Needed 1,500 times a year, this link joins a welding robot's rolling spindle to its bending wrist. From the wrist axis (y) as datum, the spindle's face lies 382 mm behind, with a 95 mm spigot 5 mm long, eight M6 threads at 41 mm radius (±15, ±45, ±135 and ±165° from +y) and a 6 mm dowel at 255°; a reducer with a 74 mm body and 95 mm flange (eight M4 on 84 mm) seats at y = -58, a 78 mm bearing starts at y = 66, and the wrist between them is 129 mm wide, though round its axis its faces stand back to y = -36 and y = 62. Two 60 mm frame motors drive belts 87.5 mm out on either side, at centre distances of 347 and 262 mm, their 9 mm lead comes through the spindle 35 mm above the roll axis, a 26.5 mm torch cable runs along that axis, out of a fixed 34 mm tube that ends 12 mm in front of the spindle's face, and the spindle end takes 400 N m of bending and 140 N m of torsion among spatter.

Weight here loads every axis behind it, so I use A356. A sand core forms the motor room, which is affordable at this volume.

The shape is a fork with 136 mm between its cheeks, nearly 4 mm clear of the wrist on each side; the bosses round the seats clear its faces by 2 mm. Both wrist seats are bored from outside.

The motors lie crosswise in a room above the cable. The cable's passage is open below, and its roof is 17 mm above the roll axis, so a 26.5 mm cable has 3.7 mm to spare. The neck has a 36 mm bore.

In vertical bending the outermost neck screws stand 29 mm from the middle, and 400 N m loads each with about 3 kN. M6 holds that.

Each cheek has a 10 mm deep belt pocket inside a rim that is mostly 11 mm wide, which gives the covers' M4 screws metal and a flat to seal on.

CAD program (CadQuery, mm):

```python
"""Forearm. x runs forward along the roll axis and z up; the wrist axis lies at x = 644, and the spindle's face at x = 262."""

import math
import cadquery as cq

WRIST_X = 644
STOCK = 3  # on the machined faces of castings
LEAD = 0.5  # lead-in of seats and spigots
TICK_W = 1.5  # of the milled mark that shows the zero of the roll
PITCH = {4: 0.7, 6: 1}
CLEAR = {6: 6.6}


def circle(d, count, start=0.0):
    return [polar(d / 2, start + 360 * k / count) for k in range(count)]


def polar(r, angle):
    return r * math.cos(math.radians(angle)), r * math.sin(math.radians(angle))


def oblong(u0, u1, v0, v1, r=0):
    return [(u, v, r) if r else (u, v) for u, v in ((u0, v0), (u1, v0), (u1, v1), (u0, v1))]


WAVE20_FLANGE, WAVE20_PCD, WAVE20_COUNT, WAVE20_BODY = 95, 84, 8, 74
BELT_PITCH = 5
CORD_DEPTH = 0.57
MOTOR_TEETH = 18
BELTS = {5: (28, 162), 6: (44, 136)}


def pulley_r(teeth):
    return round(teeth * BELT_PITCH / math.tau - CORD_DEPTH, 2)


def centres(axis):
    teeth, length = BELTS[axis]
    free = BELT_PITCH * (length - (teeth + MOTOR_TEETH) / 2) / 4
    return round(free + math.sqrt(free**2 - (pulley_r(teeth) - pulley_r(MOTOR_TEETH)) ** 2 / 2), 1)


SEAM_X = 255
ALLOY_WALL = 7
CHEEK_Y = 84
CHEEK_IN = 68
CHEEK_R = 56
CHEEK_RIM = 11
CROWN = 6
NECK_X, NECK_FACE, NECK_R, FORK_X = SEAM_X + 2, 277, 77, 434
CHEEK_TOP = [(717, 25.5, CHEEK_R - 1), (538, 116, 380), (NECK_X + 1, 116, 22)]
CHEEK_UNDER = [(NECK_X + 1, -36, 16), (430, 25, 260), (672.5, -72, CHEEK_R - 1)]
COVER_SCREWS = [(290, 111), (445, 111), (590, 82), (695.5, 0), (580, -29.5), (430, 12.5), (263, 0)]
NECK_SCREWS, NECK_PIN, NECK_SEAT = [polar(41, a + b) for a in (0, 180) for b in (-45, -15, 15, 45)], polar(41, 255), 5
MARK5_X = 702
MARK5_Y = 76
MARK5_SCREWS = [(0, -14), (0, 14)]
NECK_BORE, LEAD_HOLE, LEAD_Z, ROOF_Z, ROOM_Z, ACCESS_D, ACCESS_X = 36, 18, 35, 17, 22, 12, 442
UPPER_NECK_SCREWS = [point for point in NECK_SCREWS if point[1] > ROOM_Z]  # they are driven through the motor room's front wall
MOTOR_Y = 66
MOTOR_Z = 72
WAVE5_Y = -58
BOSS5_Y = -38
BEARING5_Y = 66
MOTOR5_X, MOTOR6_X = (round(WRIST_X - math.sqrt(centres(k) ** 2 - MOTOR_Z**2), 2) for k in (5, 6))
PLATE_SLOTS = [(-20, -42), (20, -42), (39, 14)]
FOREARM_EARTH, BOSS6_Y = (MOTOR6_X, -MOTOR_Y, 29), 64
B6812 = (60, 78, 10)
SEAL4 = (95, 125, 8)
WAYS = {"+X": (1, 0, 0), "-X": (-1, 0, 0), "+Y": (0, 1, 0), "-Y": (0, -1, 0), "+Z": (0, 0, 1), "-Z": (0, 0, -1)}


def on(axis, level, points=((0, 0),), about=(0, 0)):
    """A pattern's points on a plane across an axis; the other two coordinates keep their order."""
    k = "XYZ".index(axis[-1])
    flat = [(u + about[0], v + about[1]) for u, v in points]
    return [(*p[:k], level, *p[k:]) for p in flat]


def placed(body, way, points):
    """Copies of a body at the points, with its z along one of the ways."""
    x_dir = (0, 1, 0) if "X" in way else (1, 0, 0)
    shape = body.val()
    return cq.Workplane().newObject([shape.moved(cq.Location(cq.Plane(point, x_dir, WAYS[way]))) for point in points])


def outline(plane, points, inset=0.0):
    """A wire through corners (x, y, radius), listed anticlockwise, and drawn in by inset."""
    spots, arcs = [cq.Vector(*p[:2]) for p in points], []
    for k, spot in enumerate(spots):
        a, b = (spot - spots[k - 1]).normalized(), (spots[(k + 1) % len(spots)] - spot).normalized()
        turn = math.atan2(a.cross(b).z, a.dot(b))
        inward = cq.Vector(-a.y - b.y, a.x + b.x).normalized()
        corner = spot + inward * (inset / math.cos(turn / 2))
        r = max(points[k][2] - math.copysign(1, turn) * inset, min(points[k][2], 1)) if points[k][2:] else 0
        run, rise = r * abs(math.tan(turn / 2)), math.copysign(r / math.cos(turn / 2) - r, turn)
        arcs.append((corner - a * run, corner + inward * rise, corner + b * run) if r else (corner,))
    wire = plane.moveTo(arcs[-1][-1].x, arcs[-1][-1].y)
    for arc in arcs:
        wire = wire.lineTo(arc[0].x, arc[0].y)
        if arc[1:]:
            wire = wire.threePointArc(arc[1], arc[2])
    return wire.close()


def section(y, points, inset=0.0):
    """An outline in x and z at a level of y."""
    return outline(cq.Workplane("XZ", origin=(0, y, 0)), points, inset).val()


def drafted(a, b, points, inset=0.0, draft=1.5):
    """An outline that narrows by its draft from y = a to b."""
    less = abs(b - a) * math.tan(math.radians(draft))
    return cq.Workplane(obj=cq.Solid.makeLoft([section(a, points, inset), section(b, points, inset + less)], True))


def parted(a, parting, b, points, draft=1.1):
    """An outline at the mould's parting that narrows by its draft toward y = a and b."""
    slope = math.tan(math.radians(draft))
    return cq.Workplane(obj=cq.Solid.makeLoft([section(y, points, slope * abs(y - parting)) for y in (a, parting, b)], True))


def cone(axis, a, b, d, at, end_d):
    """A cone along an axis from a to b."""
    body = cq.Workplane(obj=cq.Solid.makeCone(d / 2, end_d / 2, abs(b - a)))
    return placed(body, ("+" if b > a else "-") + axis, on(axis, a, [at]))


def spun(points):
    """A profile of (radius, z) revolved about z."""
    return cq.Workplane("XZ").polyline(points).close().revolve(360, (0, 0, 0), (0, 1, 0))


def drilled(up, points, d, depth):
    tip = depth + d / 2 * math.tan(math.radians(20))
    return placed(spun([(0, -tip), (d / 2, -depth), (d / 2, 0), (0, 0)]), up, points)


def stepped(up, points, size, depth, d, deep):
    """A hole with a deeper pilot hole of diameter d."""
    tip = deep + d / 2 * math.tan(math.radians(20))
    return placed(spun([(0, -tip), (d / 2, -deep), (d / 2, -depth), (size / 2, -depth), (size / 2, 0), (0, 0)]), up, points)


def reamed(up, points, d, depth):
    return stepped(up, points, d, depth, d - 0.2, depth + 1)


def tapped(up, points, thread, depth):
    return stepped(up, points, thread, depth, round(thread - PITCH[thread] + 0.01, 1), depth + 2 * PITCH[thread])


def sunk(up, points, d, depth):
    return placed(cq.Workplane().circle(d / 2).extrude(-depth), up, points)


def pocket(up, level, u0, u1, v0, v1, height=STOCK, r=11):
    w, h = u1 - u0, v1 - v0
    hollow = outline(cq.Workplane(), oblong(-w / 2, w / 2, -h / 2, h / 2, r)).extrude(height)
    return placed(hollow, up, on(up, level, [((u0 + u1) / 2, (v0 + v1) / 2)]))


def faced(up, level, u0, u1, v0, v1, height=STOCK):
    return pocket(up, level, u0, u1, v0, v1, height, 0)


def recess(up, points, d, height=STOCK):
    return placed(cq.Workplane().circle(d / 2).extrude(height), up, points)


def seat(up, points, d, height):
    """An H7 bore with a lead-in."""
    r = d / 2
    return placed(spun([(0, 0), (r, 0), (r, height - LEAD), (r + LEAD, height), (0, height)]), up, points)


def back_faced(up, points, d, depth):
    """A face on the far side of a bore, cut through that bore."""
    return sunk(up, points, d, depth)


def ticked(up, level, a, b, height):
    """A zero mark: one stroke of a small end mill from a to b."""
    r = TICK_W / 2
    return pocket(up, level, a[0] - r, b[0] + r, a[1] - r, b[1] + r, height, r - 0.01)


def teardrop(plane, a, ra, b, rb):
    """Two circles and their common tangents."""
    way = math.degrees(math.atan2(b[1] - a[1], b[0] - a[0]))
    spread = math.degrees(math.acos((ra - rb) / math.dist(a, b)))

    def rim(centre, r, angle):
        x, y = polar(r, way + angle)
        return centre[0] + x, centre[1] + y

    return (
        plane.moveTo(*rim(a, ra, spread))
        .threePointArc(rim(a, ra, 180), rim(a, ra, -spread))
        .lineTo(*rim(b, rb, -spread))
        .threePointArc(rim(b, rb, 0), rim(b, rb, spread))
        .close()
    )


WRIST = (WRIST_X, 0)
CHEEK = CHEEK_TOP + CHEEK_UNDER
FORK = [(FORK_X, -CHEEK_IN, 60), (750, -CHEEK_IN), (750, CHEEK_IN), (FORK_X, CHEEK_IN, 60)]
UNDER_ROOM = [(NECK_FACE + STOCK, -56, 10), (520, -64, 10), (520, 64, 10), (NECK_FACE + STOCK, 56, 10)]
MOTOR_ROOM = [
    (NECK_FACE, ROOM_Z, 1.5),
    (FORK_X - ALLOY_WALL, ROOM_Z, 3),
    (FORK_X - ALLOY_WALL, 111, 8),
    (NECK_X + 10, 111, 8),
    (NECK_X + 10, 38, 3),
    (NECK_FACE, 38, 3),
]


def motor_window(x):
    return parted(-105, 0, 105, oblong(x - 34, x + 34, MOTOR_Z - 34.5, MOTOR_Z + 33.5, 5))


def crowned(t):
    """The cheek's corners at a share t of its half width."""
    return [(x, z + (CROWN - 1.7) * (1 - t * t) * (x < WRIST_X), r) for x, z, r in CHEEK_TOP] + CHEEK_UNDER


def forearm_casting():
    side = CHEEK_Y + STOCK
    halves = [cq.Solid.makeLoft([section(s * t * side, crowned(t), 1.7 * (t - 1)) for t in (0, 0.5, 1)]) for s in (-1, 1)]
    neck = cone("X", NECK_X - STOCK - 1, 380, 2 * NECK_R, (0, 0), 2 * NECK_R - 6).intersect(
        parted(-90, 0, 90, [(NECK_X - STOCK, -90), (270, -90), (325, -22, 90), (375, 10), (375, 90), (NECK_X - STOCK, 90)])
    )
    fork = cq.Workplane(obj=halves[0]).union(halves[1]).union(neck)
    for s in (-1, 1):  # pads for a dress pack
        pad = teardrop(cq.Workplane(origin=(0, 0, 90)), (556, s * 60), 8, (556, s * 76), 7).extrude(15)
        fork = fork.union(drafted(s * (CHEEK_IN - 2), s * 84, oblong(540, 572, 90, 104)).intersect(pad))
    fork = fork.union(drafted(CHEEK_IN - 2, MARK5_Y + 7, oblong(MARK5_X - 12, MARK5_X, -26, 26, 1), draft=1.1))

    below = cq.Workplane(origin=(0, 0, -100))
    fork = fork.cut(outline(below, FORK).extrude(250))
    under_room = outline(cq.Workplane(origin=(0, 0, -100)), UNDER_ROOM).extrude(ROOF_Z + 100)
    fork = fork.cut(under_room.faces("|Z").edges().fillet(4))
    fork = fork.union(cone("Y", -CHEEK_IN - 4, BOSS5_Y + STOCK, 106, WRIST, 103))
    fork = fork.union(cone("Y", CHEEK_IN + 4, BOSS6_Y - STOCK, 102, WRIST, 98))
    fork = fork.union(recess("+X", on("X", FORK_X - 1, UPPER_NECK_SCREWS), ACCESS_D + 8, ACCESS_X - FORK_X + 1))

    # belt pockets and motor room
    for s in (-1, 1):
        a, b = s * 100, s * (CHEEK_Y - 10)
        fork = fork.cut(drafted(a, b, CHEEK, CHEEK_RIM - 0.5))
        fork = fork.cut(drafted(a, b, CHEEK, 6).intersect(drafted(a, b, oblong(444, 566, -40, 40))))  # for the belt's lower run
    fork = fork.union(cone("Y", CHEEK_IN + 4, BEARING5_Y + B6812[2] + 1, 100, WRIST, 98))
    room = outline(cq.Workplane("XZ", origin=(0, 56, 0)), MOTOR_ROOM).extrude(112)
    fork = fork.cut(room.faces("|Y").edges().fillet(1.2))
    for x in (MOTOR5_X, MOTOR6_X):
        fork = fork.cut(motor_window(x))
    return fork


def plate_screws(side, level):
    """Motor 6 drives its belt on the +y side, motor 5 on the -y side; their mounting plates reach toward each other."""
    return on("Y", side * level, [(-side * u, v) for u, v in PLATE_SLOTS], (MOTOR6_X if side > 0 else MOTOR5_X, MOTOR_Z))


def cheek_features(up, s):
    return [
        faced(up, s * CHEEK_Y, NECK_X - 2, 706, -62, 122),
        pocket(up, s * MOTOR_Y, NECK_X + 10, FORK_X - 6, 20, MOTOR_Z + 34, CHEEK_Y - MOTOR_Y, 7),
        tapped(up, on("Y", s * CHEEK_Y, COVER_SCREWS), 4, 11),
        tapped(up, plate_screws(s, MOTOR_Y), 4, 14),
    ]


FOREARM_FEATURES = [
    *cheek_features("-Y", -1),
    recess("-Y", on("Y", WAVE5_Y, about=WRIST), WAVE20_FLANGE + 1, CHEEK_Y + WAVE5_Y),
    seat("-Y", on("Y", BOSS5_Y + 4, about=WRIST), WAVE20_BODY, BOSS5_Y + 4 - WAVE5_Y),
    tapped("-Y", on("Y", WAVE5_Y, circle(WAVE20_PCD, WAVE20_COUNT), WRIST), 4, 10),
    back_faced("-Y", on("Y", BOSS5_Y, about=WRIST), 108, 6),
    tapped("-Y", [FOREARM_EARTH], 6, 12),
    *cheek_features("+Y", 1),
    seat("+Y", on("Y", BOSS6_Y - 4, about=WRIST), B6812[1], BEARING5_Y + B6812[2] + 5 - BOSS6_Y),  # the outer ring floats: the reducer locates the wrist
    back_faced("+Y", on("Y", BOSS6_Y, about=WRIST), 104, 6),
    recess("-X", on("X", NECK_X), 2 * NECK_R + 6),
    seat("-X", on("X", NECK_X + NECK_SEAT), SEAL4[0], NECK_SEAT),
    sunk("-X", on("X", NECK_X + NECK_SEAT), NECK_BORE, NECK_FACE - NECK_X - NECK_SEAT + 1),
    sunk("-X", on("X", NECK_X + NECK_SEAT, [(0, LEAD_Z)]), LEAD_HOLE + 4, 21),
    drilled("-X", on("X", NECK_X + NECK_SEAT, NECK_SCREWS), CLEAR[6], 19),
    reamed("-X", on("X", NECK_X + NECK_SEAT, [NECK_PIN]), 6, 9),
    ticked("-X", NECK_X + 3, (0, -NECK_R - 2), (0, 1 - NECK_R), 3),
    pocket("-Z", ROOF_Z - 0.5, NECK_FACE, NECK_FACE + 24, -57, 57, 95, 10.5),
]
ACCESS_HOLES = drilled("+X", on("X", ACCESS_X, UPPER_NECK_SCREWS), ACCESS_D, 18)
MARK5_THREADS = tapped("+X", on("X", MARK5_X, MARK5_SCREWS, (MARK5_Y, 0)), 4, 7.2)

fork = forearm_casting()
for feature in [*FOREARM_FEATURES, ACCESS_HOLES, MARK5_THREADS]:
    fork = fork.cut(feature, clean=False)

result = fork
```
